Two of these stand on the moving head plate of a 3D printer, one each side of the hot end. They carry the jaw that grips it and lead cooling air past its fins.

Places count from the hot end's axis and the head plate's upper face; "forward" is toward the fan.

- Head plate: 3.2 mm holes 16 mm to each side, 4.5 mm forward and 8.5 mm back.
- Jaw: underside 28 mm up, M3 threads over the same holes.
- Fins: 22 mm across, and they must pass between the pair.
- Fan: 40 mm square, its back 17 mm forward; its two lower M3 screws are 16 mm to each side and 6 mm up.
- Crash load: 35 N sideways at the nozzle, 31 mm below the plate's face.
- The cooler reaches 50 °C. Low weight matters, as the head accelerates.
- 40 a year.

Each cheek is a spacer 28 mm high, a wall for the air and a mount for the fan, and one plain block can do all three. It is sawn from 8 mm acetal strip, which is light, takes a thread and is not troubled by 50 °C.

With its centre 16 mm from the axis, an 8 mm block has its inner face at 12 mm. The fins reach 11 mm, so they pass with 1 mm to spare and little air slips by. The block is 30 mm long, from the fan's back to 13 mm behind the axis, which covers the fins.

Two 3.2 mm holes run its full height, so long screws can clamp head plate, cheek and jaw in one stack. The crash moment then pulls on steel and the plastic is only pressed.

The fan's screw enters the front end, 6 mm up, in an M3 thread 7 mm deep. It stops short of the nearer upright hole. Both cheeks are alike, so one jig drills them.

CAD program (CadQuery, mm):

```python
"""Cheek. Two cheeks carry the jaw and lead the fan's air over the fins.

The origin is the middle of the underside, 2 forward of the hot end's axis and 16 to one side of it; x points forward.
"""

import cadquery as cq

CHEEK_X, CHEEK_L, CHEEK_T, CHEEK_H, CHEEK_SCREWS = 2, 30, 8, 28, (-8.5, 4.5)
FAN_HOLES = 32
FAN_Z = 22
DRILL_POINT = 0.3  # a 118 degree point, in diameters

# the fan's screw hole: drilled, then tapped from the front
d, depth = 2.5, 8.5
tap, tap_depth = 3, 7

fan_hole = (
    cq.Workplane("XZ", origin=(CHEEK_L / 2, 0, FAN_Z - FAN_HOLES / 2))
    .polyline([
        (0, 0),
        (0, tap / 2),
        (-tap_depth, tap / 2),
        (-tap_depth, d / 2),
        (-depth, d / 2),
        (-depth - DRILL_POINT * d, 0),
    ])
    .close()
    .revolve(360, (0, 0, 0), (1, 0, 0))
)

result = (
    cq.Workplane("XY")
    .box(CHEEK_L, CHEEK_T, CHEEK_H, centered=(True, True, False))
    .faces(">Z")
    .workplane()
    .pushPoints([(x - CHEEK_X, 0) for x in CHEEK_SCREWS])
    .hole(3.2)
    .cut(fan_hole)
)
```
